This piece joins three 12 mm square carbon tubes, a quadcopter's spine and two rotor arms, for good. Take the point where their axes cross in plan as datum, with x outward and z from the aircraft's belly. The spine tube comes from -x, ends at x = 5 and has its underside at z = 2; the arm tubes leave at ±75° to x, start 12 mm out and have their undersides at z = 0. Printed casings round the tubes butt against the piece at x = -38 and at 56 mm along each arm. Each arm brings 11.5 N of thrust at 336 mm, or 3.9 N m. A removable cover meets the piece at z = 12, on M3 bolts that end at z = -4.5, at (-18, 0) and at 20 and 36 mm along each arm; a 4 mm sleeve round each bolt stands at z = 0. A sensor of up to 13 × 10 × 5.5 mm looks down near x = -31; its flat lead leaves toward -x in a groove under the spine, 10 mm wide and from z = 0 to 0.6. The aircraft lands on this piece, and its next lowest points are at z = -5.2. Twenty a year.

Three tubes at odd angles and two heights suit a print, and 20 a year pay for no mould. PETG is printed on its underside with the seats open upward, so the tubes can be laid into adhesive from above and trued on a flat table.

The seats are 12.4 mm wide in branches of 22 mm, which leaves 4.8 mm of wall each side. Each arm tube is held over 44 mm. A 16 mm radius fills the corners between spine and arms, where the bending turns from one tube to the next.

Below the arm tubes lie 6 mm of floor, the length of the inserts pressed in from beneath. Each insert's top then meets its sleeve, and bolt tension pulls metal on metal. The same floor puts the underside at z = -6, so the aircraft stands on it with 0.8 mm to spare. A 14 × 11 mm pocket opens downward for the sensor, and at the stem's end for its lead.

The model, in FreeCAD:

```python
"""Fork tray."""

import math
import FreeCAD as App
import Part
from FreeCAD import Vector

PLAY = 0.2
M3_INSERT = 4
TUBE = 12
TUBE_Z = 8
SPINE_TUBE_L = 530
ARM_TUBE_FROM = 12
SPINE_W = 22
EDGE = 2.5
FORK_X = 260
FORK_STEM = 38
FORK_BRANCH = 56
FORK_W = SPINE_W
FORK_THROAT_R, FORK_BACK_R = 16, 60
SPINE_BOLT, ARM_BOLTS = 18, (20, 36)  # from the fork's centre
FORK_INSERT_L = 6
SLEEVE_D = 4
ARM_SWEEP = 75
ARM_DROP = 2
SPINE_SEAT_END = SPINE_TUBE_L / 2 - FORK_X + 0.5
FORK_PART_Z = TUBE_Z - ARM_DROP + TUBE / 2
FORK_FLOOR_Z = FORK_PART_Z - TUBE
FORK_BOTTOM_Z = FORK_FLOOR_Z - FORK_INSERT_L  # the aircraft lands on the trays
EYE_POCKET = (14, 11)
EYE_GROOVE_Z = 0.6
EYE_X = FORK_X - FORK_STEM + EYE_POCKET[0] / 2


def block(x0, x1, y0, y1, z0, z1):
    """A box between its bounds."""
    return Part.makeBox(x1 - x0, y1 - y0, z1 - z0, Vector(x0, y0, z0))


def along_arm(distance, side, across=0.0):
    """A point of the fork's plan on the arm at that side; across counts toward the spine."""
    angle = math.radians(ARM_SWEEP)
    return (distance * math.cos(angle) - across * math.sin(angle), side * (distance * math.sin(angle) + across * math.cos(angle)))


FORK_BOLTS = [(-SPINE_BOLT, 0)] + [along_arm(s, side) for side in (-1, 1) for s in ARM_BOLTS]


def fork_body(z0, z1):
    """The fork's outline between two heights, with blended throats and back."""
    half, angle = FORK_W / 2, math.radians(ARM_SWEEP)
    throat = (-half * math.tan(angle / 2), half)
    upper = [along_arm(FORK_BRANCH, 1, -half), along_arm(FORK_BRANCH, 1, half), throat, (-FORK_STEM, half)]
    back = (half / math.sin(angle), 0)
    points = [back, *upper, *[(x, -y) for x, y in reversed(upper)], back]
    plan = Part.Face(Part.makePolygon([Vector(x, y, z0) for x, y in points]))
    body = plan.extrude(Vector(0, 0, z1 - z0))
    upright = [e for e in body.Edges if e.BoundBox.ZLength > 1]
    body = body.makeFillet(FORK_THROAT_R, [e for e in upright if abs(e.CenterOfMass.x - throat[0]) < 0.01])
    upright = [e for e in body.Edges if e.BoundBox.ZLength > 1]
    return body.makeFillet(FORK_BACK_R, [e for e in upright if abs(e.CenterOfMass.y) < 0.01])


def arm_strips(z, start, end, width, height):
    """A straight block along each of the fork's two arms."""
    strip = block(start, end, -width / 2, width / 2, z, z + height)
    return [strip.rotated(Vector(0, 0, 0), Vector(0, 0, 1), side * ARM_SWEEP) for side in (-1, 1)]


seat = TUBE + 2 * PLAY
tray = fork_body(FORK_BOTTOM_Z, FORK_PART_Z)
tray = tray.makeChamfer(EDGE, [e for e in tray.Edges if abs(e.CenterOfMass.z - FORK_BOTTOM_Z) < 0.01])

# bonded seats of the three tubes, holes for inserts and sleeves, and the sensor's pocket
cuts = [block(-FORK_STEM, SPINE_SEAT_END, -seat / 2, seat / 2, TUBE_Z - TUBE / 2, FORK_PART_Z)]
cuts += arm_strips(FORK_FLOOR_Z, ARM_TUBE_FROM - 0.5, FORK_BRANCH + 1, seat, TUBE)
for x, y in FORK_BOLTS:
    cuts.append(Part.makeCylinder(M3_INSERT / 2, FORK_PART_Z - FORK_BOTTOM_Z + 2, Vector(x, y, FORK_BOTTOM_Z - 1)))
cuts.append(Part.makeCylinder(SLEEVE_D / 2 + PLAY, TUBE, Vector(*FORK_BOLTS[0], FORK_FLOOR_Z)))
eye = EYE_X - FORK_X
cuts.append(block(eye - EYE_POCKET[0] / 2, eye + EYE_POCKET[0] / 2, -EYE_POCKET[1] / 2, EYE_POCKET[1] / 2, EYE_GROOVE_Z - TUBE, EYE_GROOVE_Z))
for tool in cuts:
    tray = tray.cut(tool)

result = tray.removeSplitter()
Part.show(result)
```
